Design the battery door of a toy's handset, 200,000 a year. Datum: the centre of the battery bay, on the handset's outer face. The recess is 1.4 mm deep, 66.1 mm long and 24.3 mm wide, and narrows toward both ends. M2 nuts are fixed on the middle line, 29.3 mm to each side, from 6 to 7.6 mm deep. In front of each nut the handset has a round pocket, 6.7 mm wide, that ends 3.2 mm from the outer face. The screws are M2 x 6, with a waist 1.4 mm thick for the first 3.6 mm under a 3.8 mm head; they must stay with the open door. Two AAA cells lie lengthwise, 5.5 mm to each side of the middle, with their axes 6.9 mm deep. Saddles hold them from the far side, 14 mm either way from the centre, and the door must keep them there. Children must not get in without a tool, and may press on it with 133 N.

The door is a flat ABS plate, 1.35 mm thick, and lies flush with the handset's face. It is 65.8 x 24 mm and has about 0.15 mm of play all round.

At each screw a boss inside ends 3.2 mm from the outer face. A 4.2 mm well sinks the head and leaves a 1.2 mm floor with a 1.7 mm hole. The M2 thread cuts its way through once. After that the 1.4 mm waist turns freely and the thread can't fall back out, so no retaining ring is needed.

Two low ribs opposite the saddles end 1.7 mm deep, right under the cells. They stop rattling, and a hard press on the thin plate goes through the cells into the saddles.

The outside should be clean, so the gate sits on a small pip inside, in the free room between the cells.

The part in build123d (millimetres):

```python
"""Door. Its screws cut their way through once, and then stay in it by their waists.
The bay's centre is at x = -57.7, y = 0. The outer face is at z = 0, and z runs into the handset."""

import math
from build123d import *

WALL = 1.4
DRAFT = 0.75
SLOPE = math.tan(math.radians(DRAFT))
SCREW_WAY = 2.3
SCREW_WELL = 4.2
WELL_BOSS = 6.4
WELL_FLOOR = 1.2
DOOR = [(-24.8, 2.4), (-32, 12), (-82.6, 12), (-90.6, 2.4)]
BAY = (-82.2, -33.2)
AAA_Z = 6.9
SADDLES = (-72, -44)
DOOR_SCREWS = (-87, -28.4)
DOOR_BOSS = 3.2
DOOR_WAY = 1.7


def sides(points):
    """The left half of an outline, and its right half."""
    return [*points, *((p[0], -p[1], *p[2:]) for p in reversed(points) if p[1])]


def block(x0, x1, y0, y1, z0, z1):
    return Solid.make_box(x1 - x0, y1 - y0, z1 - z0, Plane((x0, y0, z0)))


def post(x, y, d, root, tip):
    """A drafted boss or core pin, d across at its tip."""
    return Solid.make_cone(d / 2 + abs(tip - root) * SLOPE, d / 2, abs(tip - root), Plane((x, y, root), z_dir=(0, 0, tip - root)))


def rod(a, b, d):
    way = Vector(b) - Vector(a)
    return Solid.make_cylinder(d / 2, way.length, Plane(a, z_dir=way))


def screw_well(x, y, belly, top, way=SCREW_WAY):
    """The well for a screw's head and the hole for its shank, in a boss that ends at top."""
    return [post(x, y, SCREW_WELL, belly - 1, top - WELL_FLOOR), rod((x, y, belly), (x, y, top + 0.1), way)]


with BuildPart() as part:
    with BuildSketch():
        Polygon(*sides(DOOR), align=None)
    extrude(amount=WALL - 0.05)
    add([*(post(x, 0, WELL_BOSS - 0.5, 0.5, DOOR_BOSS) for x in DOOR_SCREWS), *(block(x, x + 1, -9, 9, 1, AAA_Z - 5.2) for x in SADDLES)])
    add(post(sum(BAY) / 2, 0, 1.3, 1, DOOR_BOSS))  # a pip for the gate, between the cells
    add([hole for x in DOOR_SCREWS for hole in screw_well(x, 0, 0, DOOR_BOSS, DOOR_WAY)], mode=Mode.SUBTRACT)

result = part.part
```
